Sixty times a year, a telescopic lifting column with a robot arm on top has to be bolted to a welded seat, by a plate that is first fixed to the column and then to the seat from above. From the column's axis, the 163 mm square foot has M10 threads at ±70.5 mm both ways, reached through a 10 mm end plate; the flat seat, 300 × 210 mm, has M10 threads at ±100 × ±70 mm; and the same plate should fit other pedestals with M6 screws at ±100 × ±55 and ±100 × ±27 mm. A hard stop of the arm tilts the column with 1800 N m, indoors and dry.

Two sets of screws pull in opposite directions, so the plate must lie flat below and leave room for tools above. It is 230 × 170 × 10 mm. The column's screws are countersunk from beneath, flush with the seat. The seat's bolts stand at ±100 mm, where a 16 mm head still clears the column's side by 10.5 mm.

Under tilt, the column turns about its edge at 81.5 mm. The two far screws then lie 152 mm away and take 1800 / (2 × 0.152) = 5.9 kN each. The countersink leaves 4.3 mm of full-size hole. Around it the shear is 5900 / (π × 11 × 4.3) = 40 MPa. Bending toward the seat bolts, 29.5 mm off, is harder. It peaks at the screw, where 55 mm of width less the countersunk hole has a section modulus of some 620 mm³: 5900 × 29.5 / 620 = 280 MPa. C45 steel, which yields at 340 MPa when normalised, bears that; an aluminium plate would have to be thicker to be as stiff, and would raise the column.

The outline is laser-cut, and the holes follow in a jig. Eight 6.6 mm holes serve the other pedestals. Indoors, blackening is protection enough.

The part in build123d (millimetres):

```python
"""Column base plate."""

from math import hypot
from types import SimpleNamespace as Sizes
from build123d import *

REAM_ROOM = 0.6
CLEAR = {3: 3.4, 4: 4.5, 5: 5.5, 6: 6.6, 8: 9, 10: 11}
SINK = 2.24  # ISO 10642 head, in thread diameters
END_T = 10
OUTER = Sizes(w=163, corner=5, inner_corner=23, port=70.5, m=10, z0=END_T, z1=668)
BASE_PLATE_L, BASE_PLATE_W, BASE_PLATE_T, BASE_PLATE_BOLTS = 230, 170, 10, (100, 70)
BASE_PLATE_SPARES = ((100, 55), (100, 27))  # holes for other pedestals
CUT = Mode.SUBTRACT


def corners(x, y):
    return [(x, y), (-x, y), (-x, -y), (x, -y)]


def chamfered(points):
    """An outline in which each corner (a, b, chamfer) is replaced by the two ends of its chamfer."""
    out = []
    for k, p in enumerate(points):
        for q in (points[k - 1], points[(k + 1) % len(points)]) if len(p) == 3 else ():
            f = p[2] / hypot(q[0] - p[0], q[1] - p[1])
            out.append((p[0] + (q[0] - p[0]) * f, p[1] + (q[1] - p[1]) * f))
        if len(p) == 2:
            out.append(p)
    return out


def revolved(profile):
    """A profile of (radius, z) or (radius, z, chamfer), revolved about z."""
    with BuildPart() as body:
        with BuildSketch(Plane.XZ):
            Polygon(*chamfered(profile), align=None)
        revolve(axis=Axis.Z)
    return body.part


def block(x0, x1, y0, y1, z0, z1, r=0):
    """A box between those planes, its upright edges rounded by r."""
    with BuildPart() as body:
        with BuildSketch(Plane.XY.offset(z0)):
            with Locations(((x0 + x1) / 2, (y0 + y1) / 2)):
                RectangleRounded(x1 - x0, y1 - y0, r) if r else Rectangle(x1 - x0, y1 - y0)
        extrude(amount=z1 - z0)
    return body.part


def facing(origin, z, x=None):
    """A place whose z points that way."""
    return Plane(origin, x_dir=x or ((0, 1, 0) if abs(z[0]) > 0.9 else (1, 0, 0)), z_dir=z).location


def underneath(points, z):
    return [facing((x, y, z), (0, 0, -1)) for x, y in points]


def drilled(places, d, depth, counterbore=None, countersink=0, ream=False, through=True):
    """A group of holes; each place's z points out of its hole. counterbore: (diameter, depth)."""
    return Sizes(places=places, d=d, depth=depth, counterbore=counterbore, countersink=countersink, ream=ream, through=through, pitch=0)


def hole_cutters(groups):
    """The solids that groups of holes take away."""
    cutters = []
    for g in groups:
        r = g.d / 2
        mouth = [(r, 0)]
        if g.counterbore:
            mouth = [(g.counterbore[0] / 2, 0), (g.counterbore[0] / 2, -g.counterbore[1]), (r, -g.counterbore[1])]
        if g.countersink:
            wide, sunk = g.counterbore or (0, 0)  # a sunken countersink lies in the cone that the wider drill leaves
            mouth = [(wide / 2, 0), (wide / 2, 0.3 * (wide - g.countersink) - sunk)] * bool(wide) + [(g.countersink / 2, -sunk), (r, r - g.countersink / 2 - sunk)]
        floor = [(0, -g.depth)]
        if not g.through:
            core, deep = (r - g.pitch / 2, g.depth + 2 * g.pitch) if g.pitch else (r - 0.04, g.depth + REAM_ROOM)
            floor = [(core, -g.depth), (core, -deep), (0, -deep - 0.6 * core)]
        cutter = revolved([(0, 0), *mouth, (r, -g.depth), *floor])
        cutters += [place * cutter for place in g.places]
    return cutters


def ports(tube):
    return corners(tube.port, tube.port)


def sunk(places, m, depth):
    return drilled(places, CLEAR[m], depth, countersink=SINK * m)


def base_plate_holes():
    return [sunk(underneath(ports(OUTER), 0), 10, BASE_PLATE_T), drilled(underneath(corners(*BASE_PLATE_BOLTS), 0), CLEAR[10], BASE_PLATE_T),
            drilled(underneath([p for spare in BASE_PLATE_SPARES for p in corners(*spare)], 0), CLEAR[6], BASE_PLATE_T)]


body = block(-BASE_PLATE_L / 2, BASE_PLATE_L / 2, -BASE_PLATE_W / 2, BASE_PLATE_W / 2, 0, BASE_PLATE_T, 6)
holes = base_plate_holes()

with BuildPart() as piece:
    add(body)
    add(hole_cutters(holes), mode=CUT)

result = piece.part
```
